- Job: carry and turn a wash roller, 660 mm long, that scrubs a conveyor belt in solvent.
- Bearings: two flange units of 20 mm bore. Their inner faces are 700 mm apart and their rings 33 mm long, with set screws.
- Seals: a V-ring for a 25 mm shaft runs just inside each bearing.
- Drive: a chain sprocket on the right, outside the bearing, from 385 to 410 mm from the roller's middle. It has a 20 mm bore with a keyway for a 6 × 6 × 18 mm key.
- Torque: 32 Nm, 48 Nm at peak. The chain then pulls with 1,390 N, 388 mm from the middle.
- The roller is joined to the shaft by two discs inside it, and is ground true on the shaft's centres.
- Quantity: 25 a year.

The seals ask for 25 mm and the bearings for 20 mm, so the shaft is 25 mm bright S235 bar with a journal turned at each end. The shoulders are 700 mm apart and set the roller between the bearings. The journals are 19.98 mm, a sliding fit for set-screw bearings.

The worst place is the right bearing, where the chain pulls on a short overhang. From the bearing's middle to the chain is about 24 mm, so 1,390 N gives 33 Nm. In a 20 mm shaft that is 42 MPa of bending, with 31 MPa of twist from 48 Nm. Plain S235 is enough.

The left end stops at 385 mm, just past its bearing. The right end runs on to 412 mm, 2 mm beyond the sprocket. A milled keyseat, 6 mm wide and 3.5 mm deep, lies under the hub. The roller is ground on the shaft's centres, and flat ends would leave nothing to hold it by. So each end has a 60° centre hole, 2.5 mm with a 5.3 mm mouth and 5.5 mm deep, drilled before the shaft is turned. After welding the shaft is hard chromed with the roller, against the solvent. From the shoulders outward it is masked: even 0.02 mm of chrome would bring the journals to 20.02 mm, too thick for the 20 mm bores of bearings and sprocket.

The part in build123d (millimetres):

```python
"""Roller shaft."""

from build123d import *

SHAFT_FIT = 0.02
WALL_T = 10
WASH_X = 340
WASH_OUT = WASH_X + WALL_T
ROLLER_SHAFT_D = 25
ROLLER_JOURNAL_D = 20
SPROCKET_X = 385
SPROCKET_HUB = 25
SPROCKET_KEY = (6, 6, 18)  # DIN 6885
CENTRE_D, CENTRE_MOUTH, CENTRE_DEEP = 2.5, 5.3, 5.5  # the shaft is turned, and the roller ground, on these holes
X, Y, Z = Vector(1, 0, 0), Vector(0, 1, 0), Vector(0, 0, 1)


def at(point, up=Z, along=None):
    """The place at a point with its z axis along `up`."""
    up = Vector(up)
    return Location(Plane(point, x_dir=along or (Y if abs(up.X) > 0.9 else X), z_dir=up))


def outline(corners):
    """A face through corners (x, y), or (x, y, radius) where rounded."""
    with BuildSketch() as face:
        Polygon(*[c[:2] for c in corners], align=None)
        for c in corners:
            if len(c) > 2:
                fillet(face.vertices().sort_by_distance((c[0], c[1], 0))[0], c[2])
    return face.sketch


def turned(profile, mode=Mode.ADD):
    """Revolves a profile of (radius, z) about z."""
    revolve(Plane.XZ * outline(profile), Axis.Z, mode=mode)


def stepped(d, ends):
    """A shaft of d along z; each end is a list of steps (from, diameter) and its length from the middle."""
    profile = []
    for s, (steps, end) in zip((-1, 1), ends):
        half, before = [], d
        for start, size in steps:
            half += [(before / 2, s * (start - 1)), (before / 2 - 1, s * start), (size / 2, s * start)]
            before = size
        half += [(before / 2, s * (end - 1)), (before / 2 - 1, s * end), (0, s * end)]
        profile += half[::s]
    turned(profile)


def keyseat(d, key, z):
    w, h, length = key
    with BuildSketch() as slot:
        SlotOverall(length, w)
    extrude(at((d / 2 - h / 2 - 0.5, 0, z), X, Z) * slot.sketch, h, dir=X, mode=Mode.SUBTRACT)


SPROCKET_KEY_X = SPROCKET_X + SPROCKET_HUB / 2 + 1
ROLLER_ENDS = [([(WASH_OUT, ROLLER_JOURNAL_D - SHAFT_FIT)], end) for end in (SPROCKET_X, SPROCKET_X + SPROCKET_HUB + 2)]

with BuildPart() as shaft:
    stepped(ROLLER_SHAFT_D, ROLLER_ENDS)
    keyseat(ROLLER_JOURNAL_D, SPROCKET_KEY, SPROCKET_KEY_X)
    with Locations(*[at((0, 0, s * end), Z * s) for s, (_, end) in zip((-1, 1), ROLLER_ENDS)]):
        CounterSinkHole(CENTRE_D / 2, CENTRE_MOUTH / 2, CENTRE_DEEP, 60)

result = shaft.part
```
